A docked submersible must not jump off its floor in flight, so something above has to hold it down and also guide it there as it slides in from the front. Take x from the aircraft's middle toward the tail, heights from the ground. The submersible carries a saddle 12 mm long and 12 wide, which stops at x = −95 with its top at 181 mm; it may arrive too high, rolled, and 29 mm off centre at the mouth, but only 3 mm at the end. A rib 2.5 mm thick stands at x = −137, its crown's lower edge at 248 mm and its upper edge at 302, with M4 clearance holes at ±24/268 and a 22 mm hole midway between them. The mouth's rib ends at x = −227.75 and also leaves 248 mm free. The upward load is 100 N, in sea water. Build 20 a year.

The shape is a ramp that ends in a short flat, hung behind the rib's crown on two M4 inserts. It is printed in PA12: smooth enough to slide on, free from corrosion, and made without tools.

The flat lies at 184 mm from x = −104 to −82, 3 mm above the saddle. Ahead of it the ramp rises at only 4.5°, since a steeper one would wedge a submersible that comes in rolled. From x = −188 it climbs steeply to the mouth's crown, with a rounded knee, and so catches one that arrives high.

It is 76 mm wide at the mouth and 28 at the end, following the saddle's sideways freedom. A skin of 2.2 to 3 mm on a 5 mm web, with two windows, keeps it light.

A load of 100 N acts 41 mm behind the rib. With 16 mm from the screws to the top edge, each screw takes about 130 N.

The part in FreeCAD (millimetres):

```python
"""Hold-down. It hangs on the crown of the rib at x = -137."""

import math
import FreeCAD as App
import Part
from FreeCAD import Vector

PRINT_PLAY = 0.3  # gap under the ribs' crowns
MAIN_HOOP_X, END_HOOP_X, HOOP_T = 137, 229, 2.5
HOOP_IN = ((60, 248), (128, 221), (180, 180), (223, 122), (244, 58))
CROWN_Z = 268
CROWN_SCREW = 24
SHOE_Z = 184
SHOE_W = (76, 28)
SHOE_T = 2.2
SHOE_WEB = 5
SHOE_FLAT, SHOE_KNEE, SHOE_SLOPE = (-104, -82), -188, 4.5  # a steeper ramp would wedge a submersible that comes in rolled


def bore(points, way, d, depth):
    return [Part.makeCylinder(d / 2, depth, Vector(*p), Vector(*way)) for p in points]


def block(x0, x1, y0, y1, z0, z1):
    return Part.makeBox(x1 - x0, y1 - y0, z1 - z0, Vector(x0, y0, z0))


def profile(points, amount):
    """The x-z outline, extruded by the amount to each side of y = 0."""
    corners = [Vector(x, -amount, z) for x, z in points]
    return Part.Face(Part.makePolygon(corners + corners[:1])).extrude(Vector(0, 2 * amount, 0))


CROWN_SCREWS = [(s * CROWN_SCREW, CROWN_Z) for s in (-1, 1)]

face, crown = HOOP_T / 2 - MAIN_HOOP_X, HOOP_IN[0][1] - PRINT_PLAY
(start, end), (wide, narrow) = SHOE_FLAT, SHOE_W
knee, nose = (SHOE_KNEE, SHOE_Z + (start - SHOE_KNEE) * math.tan(math.radians(SHOE_SLOPE))), (HOOP_T - END_HOOP_X, crown)
side = profile([nose, knee, (start, SHOE_Z), (end, SHOE_Z), (end, SHOE_Z + 8), (face + 10, CROWN_Z + 16), (face, CROWN_Z + 16), (face, crown)], wide)
side = side.makeFillet(25, [e for e in side.Edges if e.CenterOfMass.distanceToPoint(Vector(knee[0], 0, knee[1])) < 1e-4])

# it narrows as the saddle's sideways freedom does
plan = [Vector(nose[0], -wide / 2, 0), Vector(end, -narrow / 2, 0), Vector(end, narrow / 2, 0), Vector(nose[0], wide / 2, 0)]
shoe = Part.Face(Part.makePolygon(plan + plan[:1])).extrude(Vector(0, 0, crown))
shoe = shoe.common(side)
shoe = shoe.cut(side.translated(Vector(SHOE_T, 0, SHOE_T)))  # leaves the ramp
web = side.common(block(nose[0] - 1, end + 1, -SHOE_WEB / 2, SHOE_WEB / 2, SHOE_Z - 1, CROWN_Z + 17))
shoe = shoe.fuse(web).removeSplitter()
shoe = shoe.cut([
    profile([(nose[0] + 16, crown - 7), (knee[0] + 8, knee[1] + 7), (face - 4, knee[1] + 4), (face - 4, crown - 7)], SHOE_WEB),
    profile([(face + 5, knee[1] + 3), (end - 11, knee[1] + 1), (face + 14, crown - 4), (face + 5, crown - 4)], SHOE_WEB),
])
shoe = shoe.fuse(block(face, face + 10, -CROWN_SCREW - 7, CROWN_SCREW + 7, CROWN_Z - 7, CROWN_Z + 7)).removeSplitter()
shoe = shoe.cut(bore([(face, y, z) for y, z in CROWN_SCREWS], (1, 0, 0), 5, 9))

result = shoe.removeSplitter()
Part.show(result)
```
